- Carries a slowly turning shaft, its bearings and its seal. One design serves driven and idle shafts.
- Datum: the inner end, z = 0, on the axis.
- The holder has a 32 mm bore. Its outer face is at z = 25, with three M2.5 threads on a 40 mm circle.
- Seal: 17 x 25 x 4, at the inner end.
- Driven shaft: two bearings 15 x 28 x 7, at z = 7 to 14 and 16 to 23. The first outer ring may move 0.2 mm at most, either way.
- Idle shaft: one such bearing at z = 16 to 23, free to move 1.5 mm outward.
- A housing with a 28 mm spigot, up to 4.5 mm long, enters from outside and seats at z = 29. Three more M2.5 screws on the same circle hold it, so that a drive stays together off the machine.
- A cover with a 45.2 mm bore slides over the outside.
- Loads: 33 N in any direction and 4.8 N m from housing to holder.
- Humid air at 37 °C; 80 a year.

Every surface that matters is round and shares one axis, so this is a turned part. Stainless 303 cuts well and needs no coating that would change the fits.

The pilot is 31.97 mm for the 32 mm bore. A flange 45 mm across and 4 mm thick seats on the holder and centres the cover. Inside, the seal's 25 mm bore ends at z = 7 in a shoulder, and a 28 mm bore runs from there to the outer end. One straight bore takes both bearings and the housing's spigot, so they line up.

The shoulder stops the first bearing inward. A groove 28.8 mm across, from z = 14 to 15.3, takes a 1.2 mm snap ring that stops it outward with 0.1 mm of play. The wall there is still 1.6 mm. An idle shaft leaves the ring out.

Three clear holes mount the cartridge. Three threaded ones between them hold the drive together.

The model, in build123d:

```python
"""Cartridge."""

import math
from build123d import *

CLEAR = {2: 2.4, 2.5: 2.9, 3: 3.4, 4: 4.5, 5: 5.5}  # ISO 273 medium
PLAY = 0.03
LEAD = 0.4  # lead-in chamfers
COLUMN_T = 25
CARTRIDGE_D, SEAT_Z, STACK_FLANGE_D, CARTRIDGE_END = 32, COLUMN_T, 45, 29
STACK_PCD, STACK_ANGLE, STACK_M = 40, 90, 2.5  # three screws mount a stack; three more, between them, keep a drive together as a unit
SEAL_D = 25
BEARING_D = 28
BEARING_W = 7
BEARING_Z = 7
STOP_Z = BEARING_Z + BEARING_W
STOP_GROOVE = 28.8
STOP_GROOVE_W = 1.3
TOP = (Align.CENTER, Align.CENTER, Align.MAX)


def polar(r, angle, z=0):
    return r * math.cos(math.radians(angle)), r * math.sin(math.radians(angle)), z


def circle(pcd, count, start=0):
    return [polar(pcd / 2, start + k * 360 / count)[:2] for k in range(count)]


def holes(plane, points, d, depth, lead=0.0):
    """Plain holes down from a plane. A reamed or bored one has a lead-in."""
    with Locations(plane), Locations(*points):
        Cylinder(d / 2, depth, align=TOP, mode=Mode.SUBTRACT)
        if lead:
            Cone(d / 2, d / 2 + lead, lead, align=TOP, mode=Mode.SUBTRACT)


def half_section(*points):
    """The half section of a round piece, from (diameter, z) or (diameter, z, chamfer)."""
    with BuildSketch(Plane.XZ) as section:
        Polygon(*[(p[0] / 2, p[1]) for p in points], align=None)
        for d, z, size in (p for p in points if len(p) == 3):
            chamfer(section.vertices().sort_by_distance((d / 2, z, 0))[0], size)
    return section.sketch


def level(z):
    return Plane.XY.offset(z)


STACK_HOLES, UNIT_HOLES = circle(STACK_PCD, 3, STACK_ANGLE), circle(STACK_PCD, 3, STACK_ANGLE + 180)

pilot, groove_end = CARTRIDGE_D - PLAY, STOP_Z + STOP_GROOVE_W
with BuildPart() as cartridge:
    revolve(half_section((SEAL_D, 0, LEAD), (pilot, 0, LEAD), (pilot, SEAT_Z), (STACK_FLANGE_D, SEAT_Z, LEAD), (STACK_FLANGE_D, CARTRIDGE_END, LEAD),
                         (BEARING_D, CARTRIDGE_END, LEAD), (BEARING_D, groove_end), (STOP_GROOVE, groove_end), (STOP_GROOVE, STOP_Z), (BEARING_D, STOP_Z),
                         (BEARING_D, BEARING_Z), (SEAL_D, BEARING_Z)), Axis.Z)
    holes(level(CARTRIDGE_END), STACK_HOLES, CLEAR[STACK_M], CARTRIDGE_END - SEAT_Z)
    holes(level(CARTRIDGE_END), UNIT_HOLES, STACK_M, CARTRIDGE_END - SEAT_Z)

result = cartridge.part
```
